Between a humanoid's shoulders stand two upright frame cheeks, and this part closes their front and carries the chest cover. Measure x from the middle and heights from the column's top face. The cheeks' front edges have M4 threads at x ±51.65, heights 28 and 100; their outer faces lie at x ±58. From each outer face an arm's root, 81 mm in diameter, runs outward at height 69. The cover stands on four posts of 10 mm diameter at x ±72, heights 21 and 116, whose 2.9 mm tapping screws must be driven from behind, before the rear panel goes on. A small USB hub hangs on the rear side by two M3 screws at x 0, heights 30 and 98, and one cable passes in a 12 mm grommet at x 27, height 86. The cover weighs under 1 kg, and people push on it with about 50 N. 100 a year, indoors.

Everything here meets one flat plane, so a laser-cut sheet does the job with no bends. It is 5052 aluminium, 3.04 mm thick, which gives the hub's M3 screws six turns of thread without nuts.

The panel is 160 mm wide and 107 mm high. It reaches 22 mm past each cheek, so a driver coming from behind has a clear line to the cover's screws: their heads stay about 11 mm from the cheek, and the driver's axis passes the arm's root at 6.5 mm. A 50 N push shared by four posts bends each wing by 12.5 N × 20 mm = 250 N mm. Over a 20 mm strip that is 8 MPa.

The cheek and post holes are plain clearance holes, M4 and 3.4 mm. The lower post holes have 3.3 mm of metal beneath them.

CAD program (FreeCAD, mm):

```python
"""Front panel. The column's top face is at z = 950; the front is toward -y."""

import FreeCAD as App
import Part
from FreeCAD import Vector

ROOT_X = 58
FRAME_Y = 48
CHEEK_T = 12.7
PANEL_T = 3.04
COVER_POSTS = [(x, z) for x in (72, -72) for z in (971, 1066)]
METRIC = {4: (0.7, 4.5, 7.5, 7, 3)}
FRONT = Vector(0, -1, 0)


def drilled(places, d):
    return [Part.makeCylinder(d / 2, PANEL_T + 2, Vector(x, -FRAME_Y + 1, z), FRONT) for x, z in places]


def cleared(places, d):
    """Clearance holes for screws of size d."""
    return drilled(places, METRIC[d][1])


BUSHES = {"Panel": (12, PANEL_T)}  # cable grommets: hole and wall
CHEEK_X = ROOT_X - CHEEK_T / 2

panel_screws = [(s * CHEEK_X, z) for s in (1, -1) for z in (978, 1050)]

HUB, HUB_AT = (56, 30, 14), (0, 1014)
ears = [(HUB_AT[0], HUB_AT[1] + s * (HUB[0] / 2 + 6)) for s in (1, -1)]

# Cable holes, by their bushes.
panel_ways = {"Panel": [(27, 1036)]}


def make_front_panel():
    low, high = 971, 1066
    x = COVER_POSTS[0][0] + 8
    panel = Part.makeBox(2 * x, PANEL_T, high - low + 12, Vector(-x, -FRAME_Y - PANEL_T, low - 5))
    corners = [e for e in panel.Edges if abs(e.CenterOfMass.y + FRAME_Y + PANEL_T / 2) < 1e-5]
    panel = panel.makeFillet(4, corners)

    holes = cleared(panel_screws, 4)
    holes += drilled(COVER_POSTS, 3.4)
    holes += drilled(ears, 3)
    for name, places in panel_ways.items():
        holes += drilled(places, BUSHES[name][0])
    return panel.cut(Part.makeCompound(holes))


result = make_front_panel()
Part.show(result)
```
